A robot arm's link is a tube made of two long shells. This is the closed one; the other has a window for electronics. The datum is the face at the drive's end.

- Length between end faces: 476.1 mm. Both ends meet flanges 134 mm across, with M5 on a 122 mm circle and a 4 mm dowel.
- Drive end: screws pass through the link into the drive, whose pilot is 109.9 mm across and 3 mm long. The drive inside is 101 mm across to 104 mm deep, and its bolt heads reach as far out to 108 mm; behind that its board, 86 mm across, ends at 147 mm.
- A key must reach the board's switch, 143.4 mm in, from outside.
- Far end: screws come from the next housing, which has a 110 mm recess 3.2 mm deep. The dowel there sits in the other shell.
- Screws along the seam come from the other shell.
- Small test gear is screwed on outside with M3.
- The pair carries 420 N m of bending, 750 N m in a brake stop, and 484 N m of twist.
- Twenty a year.

Open along its length, the shell can be hollowed from one side with ordinary cutters, which a closed tube this long wouldn't allow. Twenty a year suit billet: 6061-T6, which is strong enough here and machines well.

The inside is 103 mm across round the drive, 1 mm clear of its body. Beyond, it widens to 104 mm but keeps straight sides 44.5 mm from the middle. They clear the board by 1.5 mm and leave solid rails for the seam.

The drive's bolt heads are tighter. If the 103 mm bore ended 112 mm deep, the 8 mm round at its end would pass them by only 0.1 mm, and knurled heads might touch it. So the bore runs to 113 mm; this leaves 0.5 mm at the heads, and 1.9 mm of wall where the outer flat begins. The heads pass the other shell too, so its designer is asked to deepen that bore from 112 mm to 113 mm as well.

Twist tries to slide the shells along each other. Round the closed section 484 N m makes about 33 N per mm, so 24 M4 threads at 30.5 mm pitch take about 1 kN each. Beside the drive the wall is too thin for them; a 5 mm rib outside on each edge takes two M3 screws instead. Two 3 mm dowels locate the halves.

The outer flat is 3 mm thick, enough for twelve M3 threads. A 3.2 mm hole lets the key in.

CAD program (build123d, mm):

```python
"""Panel shell."""

import math
from build123d import *

SPAN = 670.5  # between the pitch axes
FACE = 83  # from the crossing of a housing's axes to its two flanges
THROW = 28.4  # from a drive's seat to its output face
LINK_L = SPAN - 2 * FACE - THROW
TUBE_D, FLANGE_D, FLANGE_T = 110, 134, 8
BOLT_R, BOLTS, BOLT_START = 61, 8, 22.5
PILOT_D, PILOT_PLAY, PILOT_L, PILOT_DEEP = 110, 0.1, 3, 3.2
DOWEL_D, DOWEL_AT = 4, 45
PRESS = 0.02  # a reamer this much under size holds an m6 dowel in aluminium
PIN_PLAY = 0.05  # a reamed hole that slips over a dowel
EDGE = 0.5  # lead-in on turned edges
PITCH = {2: 0.4, 2.5: 0.45, 3: 0.5, 4: 0.7, 5: 0.8, 6: 1, 8: 1.25}
CLEAR = {2: 2.4, 2.5: 2.9, 3: 3.4, 4: 4.5, 5: 5.5, 6: 6.6, 8: 9}
BRAKE_Z = 104
BRAKE_L = 16
HEAD_T = 2.2
DISC_T = 5
AIR = 0.3
CARRIER_Z, CARRIER_WEB = BRAKE_Z + BRAKE_L, 5
MOTOR_RING_Z = CARRIER_Z + 0.5
CARRIER_TOP = MOTOR_RING_Z + DISC_T + AIR + HEAD_T + CARRIER_WEB
BOARD_POST = 12
BOARD_Z = CARRIER_TOP + BOARD_POST
RELEASE_D, RELEASE_Z = 3.2, BOARD_Z - 1.6  # a 2.5 mm key through this hole presses the board's side-push switch, which lifts the brake
LINK_BORE, LINK_ROOM, RAIL_X, MODULE_END, ROOM_FROM, INNER_R = 103, 104, 44.5, 113, 82, 8  # the round at the bore's end passes the drive's bolt heads by 0.5
PANEL_Y, PANEL_T, PANEL_FROM, PANEL_TO = 48.5, 3, 114, 452
PANEL_PAIRS, PANEL_SINGLES = ((7, 122), (21, 134), (21, 210), (21, 340), (21, 354)), (347, 406)  # M3 holes in the flat
SEAM_X = 50
SEAM_FROM = 119
SEAM_PITCH = 30.5
SEAM_SCREWS = 12
SEAM_DOWEL_D, SEAM_DOWELS = 3, ((SEAM_X, 134), (-SEAM_X, 439))
RIB_X, RIB_T, RIB_TO, RIB_SCREW_X, RIB_SCREWS = 66, 5, 67, 60.5, (25, 52)
RIB_FROM = 15.5  # the rib stops short of the flange, for the disc cutter
UP, DOWN = (Align.CENTER, Align.CENTER, Align.MIN), (Align.CENTER, Align.CENTER, Align.MAX)
FLIP = Rot(180, 0, 0)


def polar(r, angle):
    return r * math.cos(math.radians(angle)), r * math.sin(math.radians(angle))


def around(r, angles, z=0, flip=False):
    """Places on a circle, looking up, or down if flipped."""
    return [Pos(*polar(r, a), z) * (FLIP if flip else Pos()) for a in angles]


def evenly(count, start=0):
    return [start + k * 360 / count for k in range(count)]


def along_y(x, y, z, way):
    return Pos(x, y, z) * Rot(-90 * way, 0, 0)


BOLT_ANGLES = evenly(BOLTS, BOLT_START)
SEAM = [(s * SEAM_X, SEAM_FROM + k * SEAM_PITCH) for s in (-1, 1) for k in range(SEAM_SCREWS)]
RIB_HOLES = [(s * RIB_SCREW_X, z) for s in (-1, 1) for z in RIB_SCREWS]
PANEL_HOLES = [(s * x, z) for x, z in PANEL_PAIRS for s in (-1, 1)] + [(0, z) for z in PANEL_SINGLES]


def section(*points, edge=EDGE):
    """Half section of a round piece from (diameter, z) points; square outside corners are broken."""
    ring = [Vector(d / 2, z) for d, z in points]
    turn = sum(a.cross(b).Z for a, b in zip(ring, ring[1:] + ring[:1]))
    outline = []
    for before, here, after in zip(ring[-1:] + ring, ring, ring[1:] + ring[:1]):
        a, b = here - before, after - here
        broken = edge and here.X and a.cross(b).Z * turn > 0 and abs(a.dot(b)) < 1e-6 and min(a.length, b.length) > 2.3 * edge
        outline += [here - a.normalized() * edge, here + b.normalized() * edge] if broken else [here]
    with BuildSketch(Plane.XZ) as sketch:
        with BuildLine():
            Polyline(*outline, close=True)
        make_face()
    return sketch.sketch


def drill(places, d, depth):
    """Holes that go down from each place."""
    with Locations(*places):
        Cylinder(d / 2, depth, align=DOWN, mode=Mode.SUBTRACT)


def tap(places, d, depth):
    """Blind threads, drilled three pitches deeper."""
    drill(places, d, depth)
    drill(places, d - PITCH[d], depth + 3 * PITCH[d])


def flange_holes(face):
    """Screw and dowel holes of a flange whose face lies at the given place, with the metal above it."""
    drill([face * p for p in around(BOLT_R, BOLT_ANGLES, FLANGE_T)], CLEAR[5], FLANGE_T)
    drill([face * p for p in around(BOLT_R, [DOWEL_AT], FLANGE_T)], DOWEL_D + PIN_PLAY, FLANGE_T)
    drill([face * Pos(0, 0, PILOT_DEEP)], PILOT_D, PILOT_DEEP)


def hollow(d, half_width, z0, z1, *planes):
    """A room inside a link, as a ball mill leaves it; each plane (point, normal) bounds it further."""
    with BuildPart() as room:
        with Locations((0, 0, z0 + INNER_R)):
            Cylinder(d / 2 - INNER_R, z1 - z0 - 2 * INNER_R, align=UP, rotation=(0, 0, 90))
        for point, normal in (*[((s * half_width, 0, 0), (-s, 0, 0)) for s in (-1, 1) if half_width], *planes):
            split(bisect_by=Plane(point, z_dir=normal).offset(INNER_R), keep=Keep.TOP)
        offset(amount=INNER_R, kind=Kind.ARC)
    return room.part


def link_half(side, rooms, flat_y, flat_from, flat_to):
    """What the two shells of a link share: side 1 lies toward +y."""
    with BuildPart() as half:
        revolve(section((0, 0), (FLANGE_D, 0), (FLANGE_D, FLANGE_T), (TUBE_D, FLANGE_T), (TUBE_D, LINK_L - FLANGE_T), (FLANGE_D, LINK_L - FLANGE_T), (FLANGE_D, LINK_L),
                        (PILOT_D - PILOT_PLAY, LINK_L), (PILOT_D - PILOT_PLAY, LINK_L + PILOT_L), (0, LINK_L + PILOT_L), edge=0), Axis.Z)
        for s in (-1, 1):
            with BuildSketch(Plane.XZ) as rib:
                with Locations((s * (RIB_X + TUBE_D / 2 - 1.2) / 2, (RIB_FROM + RIB_TO) / 2)):
                    Rectangle(RIB_X - TUBE_D / 2 + 1.2, RIB_TO - RIB_FROM)
                with Locations((s * (TUBE_D / 2 - 0.2 + INNER_R / 2), RIB_TO + INNER_R / 2)):
                    Rectangle(INNER_R, INNER_R)
                with Locations((s * (TUBE_D / 2 - 0.2 + INNER_R), RIB_TO + INNER_R)):
                    Circle(INNER_R, mode=Mode.SUBTRACT)
            extrude(amount=RIB_T, both=True)
        with BuildSketch(Plane.YZ):
            rise = TUBE_D / 2 + 5 - flat_y
            with BuildLine():
                Polyline(*[(side * y, z) for y, z in ((flat_y, flat_from), (flat_y, flat_to), (flat_y + rise, flat_to + rise), (flat_y + rise, flat_from - rise))], close=True)
            make_face()
        extrude(amount=TUBE_D / 2, both=True, mode=Mode.SUBTRACT)
        split(bisect_by=Plane.XZ, keep=Keep.BOTTOM if side > 0 else Keep.TOP)
        for room in (hollow(LINK_BORE, 0, -20, MODULE_END), *rooms):
            add(room, mode=Mode.SUBTRACT)
        flange_holes(Pos())
        drill(around(BOLT_R, BOLT_ANGLES, LINK_L), 5, FLANGE_T)
        drill(around(BOLT_R, [-DOWEL_AT], LINK_L), DOWEL_D - PRESS, FLANGE_T)
    return half.part


def panel_form():
    room = hollow(LINK_ROOM, RAIL_X, ROOM_FROM, LINK_L + 20, ((0, PANEL_Y - PANEL_T, 0), (0, -1, 0)))
    return link_half(1, [room], PANEL_Y, PANEL_FROM, PANEL_TO)


shell = panel_form()
with BuildPart() as half:
    add(shell)
    tap([along_y(x, 0, z, -1) for x, z in SEAM], 4, 9.5)
    drill([along_y(x, 0, z, -1) for x, z in RIB_HOLES], 3, RIB_T)
    drill([along_y(x, 0, z, -1) for x, z in SEAM_DOWELS], SEAM_DOWEL_D - PRESS, 7)
    drill([along_y(x, PANEL_Y, z, 1) for x, z in PANEL_HOLES], 3, PANEL_T + 2)
    drill([along_y(0, PANEL_Y, RELEASE_Z, 1)], RELEASE_D, PANEL_T)

result = half.part
```
